The outward half of a toy cat's left front leg closes over a motor and gearbox and stands right behind a turning wheel. Coordinates start at the hip axis: x down the leg, y rearward, z outward from the cat's middle. The inner half meets it at z = 50 with a lip 1.2 mm high, and sends 2.2 mm tapping screws through at (28, 9), the knee, and (64, -13.5). The wheel turns about (72, 0), is 48 mm across and begins at z = 67. The gearbox stands with one screwed foot on the inner half, and has a spigot 9.2 mm across on that axis, with a shoulder just under z = 64.4 and its end at z = 66.4; the shell must steady it when a child pushes the wheel with 30 N. The motor reaches z = 58.5. A round trim cap, 8.5 mm across with a short peg, covers the knee. The yearly need is 100,000.

The wheel sets this shape. I sink a round recess, 50 mm across, into the shell, with its floor at z = 66.4. That leaves 0.6 mm behind the wheel and 1 mm around it, and lets the shin swell outward above the wheel to cover the motor.

The floor is 2 mm thick, and a 9.3 mm hole in it fits round the gearbox's spigot. When the wheel is pushed across its axle, the hole's edge takes the 30 N into the shell close to where it arises. The shoulder bears on the floor's inside only when the wheel is pulled or tipped outward. A push straight inward goes through the gearbox's foot into the inner half, and the hole then only keeps the gearbox from tipping.

The shell is moulded in ABS with 2 mm walls and opens at the seam. Two 4.4 mm posts reach down to z = 50 for the screws, and a rebate takes the inner half's lip. The knee is a barrel with a ring groove and a sunk seat for the cap; the far end of its screw post takes the cap's peg. Below the knee, a shallow dish leads into the shin.

CAD program (CadQuery, mm):

```python
"""Left front outer shell."""

import math
import cadquery as cq

WHEEL_R = 24
FRONT_LEG = 72
WALL = 2
DRAFT = 0.7
LIP_OUT = 1.03
LIP_HIGH = 1.2
LIP_PLAY = 0.05
PILOT_D = 1.75
BOSS_D = 4.4
FRONT = dict(
    rows=((-17, -16.5, 17, 33.5, 59.5, (2.4, 3), 50), (5, -15.6, 17.8, 34.3, 59.5, (2.4, 3), 50), (15, -11, 19.5, 38.3, 59.5, (2.4, 3), 50),
          (28, -3, 21.5, 41, 60, (2.5, 3), 50), (38, -5, 24.5, 39.3, 63.5, (2.5, 3), 50), (51, -14.5, 27.5, 37.5, 70, (2.5, 3), 50),
          (65, -21.3, 26.6, 37, 76, (2.5, 3.2), 50), (92.5, -21.7, 25.3, 37, 77, (2.5, 3.2), 50)),
    ends=dict(start=(17, 2), end=(23, (2.1, 1.85, 2.2))), seam=50, long=FRONT_LEG, knee=(28, 9), knee_ends=(38.3, 64),
    wheel=67, screws=((64, -13.5),))
KNEE_R, KNEE_RING, KNEE_CAP_D, KNEE_CAP_SUNK = 12.3, (8.8, 10), 8.5, 0.7
KNEE_SCOOP = (5, 1, 4)  # the dish in the front shin below the knee: its width, its depth under the knee's face, and its rise
WHEEL_GAP = 0.6
WHEEL_SHAFT_D = 6.5


def cross_section(x, y0, y1, z0, z1, n, mid, slope):
    """The upper outline across X at x: y0 to y1 wide at height mid, up to z1 high, n how full it is above and below."""
    y, half, high, power = (y0 + y1) / 2, (y1 - y0) / 2, z1 - mid, n[0]
    lean = min(slope * abs(high), 0.6 * half)
    turns = [k * math.pi / 200 for k in range(201)]
    rise = [abs(math.sin(t)) ** (2 / power) if 0 < k < 200 else 0 for k, t in enumerate(turns)]
    fine = [(y + (half - lean * r) * math.copysign(abs(math.cos(t)) ** (2 / power), math.cos(t)), mid + high * r) for t, r in zip(turns, rise)]
    run = [0]
    for a, b in zip(fine, fine[1:]):
        run.append(run[-1] + math.dist(a, b))
    inner = []
    for k in range(1, 12):
        s = run[-1] * k / 12
        i = sum(length <= s for length in run) - 1
        inner.append([a + (b - a) * (s - run[i]) / (run[i + 1] - run[i]) for a, b in zip(fine[i], fine[i + 1])])
    ways = [cq.Vector(0, -lean, way * high).normalized() * (run[-1] / 12) for way in (1, -1)]
    arch = cq.Edge.makeSpline([cq.Vector(x, *p) for p in (fine[0], *inner, fine[-1])], tangents=ways, parameters=list(range(13)), scale=False)
    return cq.Wire.assembleEdges([arch, cq.Edge.makeLine(cq.Vector(x, y0, mid), cq.Vector(x, y1, mid))])


def domed(row, depth, power, neighbour):
    """Rows that close an end over depth, as far as the neighbouring row. power is how full the end is: one figure, or across, below and above."""
    x, y0, y1, z0, z1, n, mid = row
    y, powers, out = (y0 + y1) / 2, power if isinstance(power, tuple) else (power,) * 3, []
    for f in (0.12, 0.2, 0.3, 0.4, 0.5, 0.6, 0.7, 0.8, 0.87, 0.93, 0.97, 0.99, 1):
        left = (1 - f ** powers[0]) ** (1 / powers[0])
        below, above = ((1 - left ** p) ** (1 / p) for p in powers[1:])
        out.append((x + depth * (1 - left), y + (y0 - y) * f, y + (y1 - y) * f, mid + (z0 - mid) * below, mid + (z1 - mid) * above, n, mid))
    return [r for r in out if abs(r[0] - x) < abs(neighbour[0] - x) - 3]


def even(rows, count=30):
    """Rows at even steps, on curves that pass through the given ones and never overshoot them."""
    flat = [(*r[:5], *r[5], r[6]) for r in rows]
    steps = [math.hypot(b[0] - a[0], max(abs(v - u) for u, v in zip(a[1:5], b[1:5]))) for a, b in zip(flat, flat[1:])]
    rates = [[(v - u) / h for u, v in zip(a, b)] for a, b, h in zip(flat, flat[1:], steps)]
    slopes = [rates[0], *([2 * p * q / (p + q) if p * q > 0 else 0 for p, q in zip(a, b)] for a, b in zip(rates, rates[1:])), rates[-1]]
    out = []
    for i in range(count):
        s, k = i * sum(steps) / (count - 1), 0
        while k < len(steps) - 1 and s > steps[k]:
            s, k = s - steps[k], k + 1
        t, h = s / steps[k], steps[k]
        r = [(1 + 2 * t) * (1 - t) ** 2 * a + t * (1 - t) ** 2 * h * p + t * t * (3 - 2 * t) * b + t * t * (t - 1) * h * q
             for a, b, p, q in zip(flat[k], flat[k + 1], slopes[k], slopes[k + 1])]
        out.append((*r[:5], (r[5], r[6]), r[7]))
    return out


def laid(rows, wall, start, end):
    """The rows with their ends closed, moved in by wall square to the surface."""
    rows = (*domed(rows[0], *start, rows[1]), *rows[1:])
    rows = (*rows[:-1], *domed(rows[-1], -end[0], end[1], rows[-2])[::-1])
    rows = even(rows)
    if not wall:
        return rows
    out = []
    for k, r in enumerate(rows):
        a, b = rows[max(k - 1, 0)], rows[min(k + 1, len(rows) - 1)]
        slopes = [(b[i] - a[i]) / (b[0] - a[0]) * (-1 if i % 2 else 1) for i in range(1, 5)]
        shift = wall * math.sin(math.atan(sum(slopes) / 4))
        out.append((r[0] + shift, *(r[i] + (wall * math.hypot(1, m) - m * shift) * (1 if i % 2 else -1) for i, m in zip(range(1, 5), slopes)), *r[5:]))
    return out


def limb(leg, wall=0.0):
    """A smooth solid through the rows above the seam, smaller by wall; a room reaches past the seam."""
    rows = [(*r[:6], r[6] - 0.3 * bool(wall)) for r in laid(leg["rows"], wall, **leg["ends"])]
    near = [(rows[max(k - 1, 0)], rows[min(k + 1, len(rows) - 1)]) for k in range(len(rows))]
    steep = [min(math.hypot(1, max(abs(b[1] - a[1]), abs(b[2] - a[2])) / (b[0] - a[0])), 4) for a, b in near]
    sections = [cross_section(*r, math.tan(math.radians(1.5)) * s) for r, s in zip(rows, steep)]
    return cq.Workplane(obj=cq.Solid.makeLoft(sections))


def seam_plate(leg, wall, z0, z1):
    """The outline of a body at its seam, smaller by wall, from z0 to z1."""
    rows = laid(leg["rows"], wall, **leg["ends"])
    low, high = ([(r[0], r[i]) for r in rows] for i in (1, 2))
    return (
        cq.Workplane("XY", origin=(0, 0, z0))
        .spline(low)
        .lineTo(*high[-1])
        .spline(high[-2::-1], includeCurrent=True)
        .close()
        .extrude(z1 - z0)
    )


def rebate(leg):
    """The room in this shell's rim for the lip of the leg's other half."""
    seam = leg["seam"]
    return seam_plate(leg, LIP_OUT - LIP_PLAY, seam - 1, seam + LIP_HIGH + 0.15).cut(seam_plate(leg, WALL + 0.5, seam - 2, seam + 2))


def turned(profile, at=(0, 0)):
    """A profile of (radius, z) revolved about an upright axis."""
    return cq.Workplane("XZ").polyline(profile).close().revolve(360, (0, 0, 0), (0, 1, 0)).translate((*at, 0))


def post(at, d, z0, z1, draft=DRAFT):
    """A round post or hole, d across at z0, that widens toward z1."""
    return turned(((0, z0), (d / 2, z0), (d / 2 + abs(z1 - z0) * math.tan(math.radians(draft)), z1), (0, z1)), at)


def hole(at, d, z0, z1, lead=0.3):
    """A hole with a lead-in at its mouth, z0."""
    way, r = math.copysign(1, z1 - z0), d / 2
    return turned(((0, z0 - way * 0.05), (r + lead + 0.05, z0 - way * 0.05), (r, z0 + way * lead), (r, z1), (0, z1)), at)


def pilot(at, z0, z1):
    """The hole for a tapping screw, with its mouth at z0; it tapers for its core pin."""
    r, slope = PILOT_D / 2 + 0.02, math.tan(math.radians(0.6))
    return turned(((0, z0 - 0.05), (r + 0.35, z0 - 0.05), (r, z0 + 0.3), (r - (z1 - z0) * slope, z1), (0, z1)), at)


def knee(leg, wall=0.0):
    """Half of the knee's barrel, with its rounded edge."""
    seam, end = leg["seam"] - 0.3 * bool(wall), leg["knee_ends"][1] - wall
    return post(leg["knee"], 2 * (KNEE_R - wall), seam, end, -2).faces(">Z").edges().fillet(0.5 if wall else 1.6)


def knee_ring(leg):
    end = leg["knee_ends"][1]
    return turned(((KNEE_RING[0] - 0.2, end + 1), (KNEE_RING[1] + 0.2, end + 1), (KNEE_RING[1], end - 0.5), (KNEE_RING[0], end - 0.5)), leg["knee"])


def knee_scoop(leg, wall=0.0):
    wide, deep, rise = KNEE_SCOOP
    floor = leg["knee_ends"][1] - deep - wall
    return turned(((0, floor), (KNEE_R - 0.5, floor), (KNEE_R + wide, floor + rise), (0, floor + rise)), leg["knee"])


def wheel_recess(leg, wall=0.0):
    return post((leg["long"], 0), 2 * (WHEEL_R + 1 + wall), leg["wheel"] - WHEEL_GAP - wall, 90, 3)


def leg_wells(leg):
    return (leg["knee"], *leg["screws"])


CASE_SPIGOT_D = WHEEL_SHAFT_D + 2.7


def outer_leg(leg):
    seam, axis, face, end = leg["seam"], (leg["long"], 0), leg["wheel"] - WHEEL_GAP, leg["knee_ends"][1]

    room = limb(leg, WALL).cut(knee_scoop(leg, WALL)).union(knee(leg, WALL)).cut(wheel_recess(leg, WALL))
    for p in leg_wells(leg):
        room = room.cut(post(p, BOSS_D, seam, 80))

    part = limb(leg).cut(wheel_recess(leg)).cut(knee_scoop(leg)).union(knee(leg)).cut(room)
    part = part.cut(rebate(leg).cut(post(leg["knee"], 2 * KNEE_R - 0.5, seam - 2, seam + 2, 0)))
    part = (
        part.cut(knee_ring(leg))
        .cut(post(leg["knee"], KNEE_CAP_D + 0.1, end - KNEE_CAP_SUNK, end + 1, 0))
        .cut(pilot(leg["knee"], seam, seam + 7))
        .cut(hole(leg["knee"], PILOT_D, end - KNEE_CAP_SUNK, end - 4.7, 0.15))
    )
    for p in leg["screws"]:
        part = part.cut(pilot(p, seam, face - 1.2))
    return part.cut(hole(axis, CASE_SPIGOT_D + 0.1, face - WALL, face + 1))


result = outer_leg(FRONT)
```
